This piece fills the opening in a small drone's nose, below the roof, and carries a pale lamp window at each end. It should need no fixing of its own once the roof is on.

Measure x from the centre, y back from the outer face of the nose wall, z up from the nose's floor.

- Nose wall: 1.2 mm thick. The opening is 33.2 mm wide at z 4.0, 40.5 wide at z 9.5, and open at the top.
- Two ribs on the floor at x ±8, front faces at y 2.55, tops at z 4.1. The corner between floor and wall has a 0.55 mm radius.
- Roof: its brow comes down to z 6.7 over x ±12.9, at y 0.3 to 1.4. Its ends slope outward, to x ±15.5 at z 9.6.
- Windows: 4.2 mm wide at x ±17.9. They sit at z 9.5 and reach 4 mm down behind this piece.

It may stand up to 3 mm ahead of the wall. No load but a finger's push. 100,000 a year.

The roof comes down last, so it can trap this piece if the nose wall and the ribs already hold it fore and aft. I give it two layers in one ABS injection moulding, drawn forward.

The front layer is a bar 2.9 mm deep that fills the opening with about 0.1 mm to spare and stands 1.5 mm proud of the wall. Its top is notched for the brow, and the ends rise to z 9.5 as seats for the windows.

The back layer is a flange, 30.6 mm wide and 1.1 mm thick. It lies between the wall and the two ribs, so the bar can neither fall out nor be pushed in. It is narrow enough for the windows' legs to pass beside it.

The flange's foot stops 1.15 mm above the floor. That clears the 0.55 mm corner and leaves 0.6 mm for the gate's vestige.

The model, in CadQuery:

```python
"""Nose fascia, drawn at its place in the drone: the axes run as in the brief, but the nose wall's outer face is at y = NOSE_Y and the nose's floor at z = FLOOR_TOP."""

import cadquery as cq

WALL = 1.1
DRAFT = 1.0
COVE = WALL / 2  # radius of the inside corners between walls
GATE_ROOM = 0.6  # kept free in front of a gate, for its vestige
SEAM = 18.7  # underside of the nose's floor
NOSE_Y = -68.7
FLOOR_TOP = SEAM + WALL
FASCIA_FRONT = -70.2
FASCIA_BAR = [(16.5, 23.9), (20.1, 29.3), (15.7, 29.3), (13.1, 26.4)]  # x, z
FASCIA_BACK, FASCIA_FOOT = NOSE_Y + 1.4, FLOOR_TOP + COVE + GATE_ROOM


def both_sides(half):
    """The closed outline whose right half runs through these points."""
    return [*half, *((-x, y) for x, y in reversed(half) if x)]


low_x = FASCIA_BAR[0][0]
fascia_bar = (
    cq.Workplane("XZ", origin=(0, FASCIA_BACK, 0))
    .polyline(both_sides(FASCIA_BAR))
    .close()
    .extrude(FASCIA_BACK - FASCIA_FRONT, taper=DRAFT)
)
flange = (  # flange behind the nose wall
    cq.Workplane("XZ", origin=(0, FASCIA_BACK, 0))
    .polyline(both_sides([(low_x - 1.2, FASCIA_FOOT), (low_x - 1.2, FASCIA_BAR[3][1] - 0.1)]))
    .close()
    .extrude(-WALL)
)

result = fascia_bar.union(flange)
```
